Each driven wheel of a reception robot sits on a 6 mm steel plate that swings about a pivot and is pressed down by two coil springs; this part stands inside one spring, holds the spring's upper end, and stops the plate when the wheel has dropped by 3°. Taking the top of the floor plate as zero, the pivot is 28 mm up and 135 mm to the side of the post, the swinging plate lies at 10 to 16 mm when level and has a 13 mm hole round the post, and a spring cap with a 10.2 mm bore must be held by an M6 screw with its shoulder at 67 mm. The floor plate has a 6.6 mm hole below, the spring is 19.4 mm inside and pushes the cap up with as much as 230 N, and twenty posts a year are needed.

The post does two jobs at two diameters, so it is a simple turned part in free-cutting steel, blackened.

The shank is 10 mm. It fits the cap's 10.2 mm bore, and it leaves 1.5 mm all round in the plate's hole, which drifts sideways by about 1.1 mm as the plate swings.

The foot is a 22 mm collar, wider than that hole, so the plate lands on it. At 3° down the plate's underside, 145.5 mm from the pivot, is at 28 − 145.5 × tan 3° − 18 / cos 3° = 2.35 mm. That is the collar's height.

The shank ends at 67 mm, where the cap's shoulder rests. Both ends are tapped M6, 16 mm deep, one for the floor plate and one for the cap. The spring's 230 N over the 50 mm² left round the thread is under 5 MPa.

The model, in OpenSCAD:

```openscad
// Guide post, standing on the z axis. Heights are from the ground: the top of the floor plate, the brief's zero, is at z = 74. The cradle is the swinging plate.

$fn = 96;

CHASSIS_TOP = 74;
CRADLE_Z = 84;
CRADLE_SWING = [-3, 4.5];
PIVOT_X = 50;
PIVOT_Z = 102;
GUIDE_X = 185;
GUIDE_D = 10;
GUIDE_TOP = 141;
eps = 0.01;

// The height at x of the cradle's face z, when the cradle has swung up by so many degrees.
function cradle_level(z, x, swing) =
    PIVOT_Z + (x - PIVOT_X) * tan(swing) + (z - PIVOT_Z) / cos(swing);

DROOP_Z = cradle_level(CRADLE_Z, GUIDE_X + 10.5, CRADLE_SWING[0]);
GUIDE_POST = [
    [0, CHASSIS_TOP],
    [10.5, CHASSIS_TOP],
    [11, CHASSIS_TOP + 0.5],
    [11, DROOP_Z - 0.5],
    [10.5, DROOP_Z],
    [GUIDE_D / 2, DROOP_Z],
    [GUIDE_D / 2, GUIDE_TOP - 0.5],
    [GUIDE_D / 2 - 0.5, GUIDE_TOP],
    [0, GUIDE_TOP]
];
d = 6;
depth = 16;

// Revolves (radius, z) corners about z.
module revolved(profile) {
    rotate_extrude()
        polygon(profile);
}

difference() {
    revolved(GUIDE_POST);
    translate([0, 0, CHASSIS_TOP - eps])
        cylinder(d = d, h = depth + eps);
    translate([0, 0, GUIDE_TOP - depth])
        cylinder(d = d, h = depth + eps);
}
```
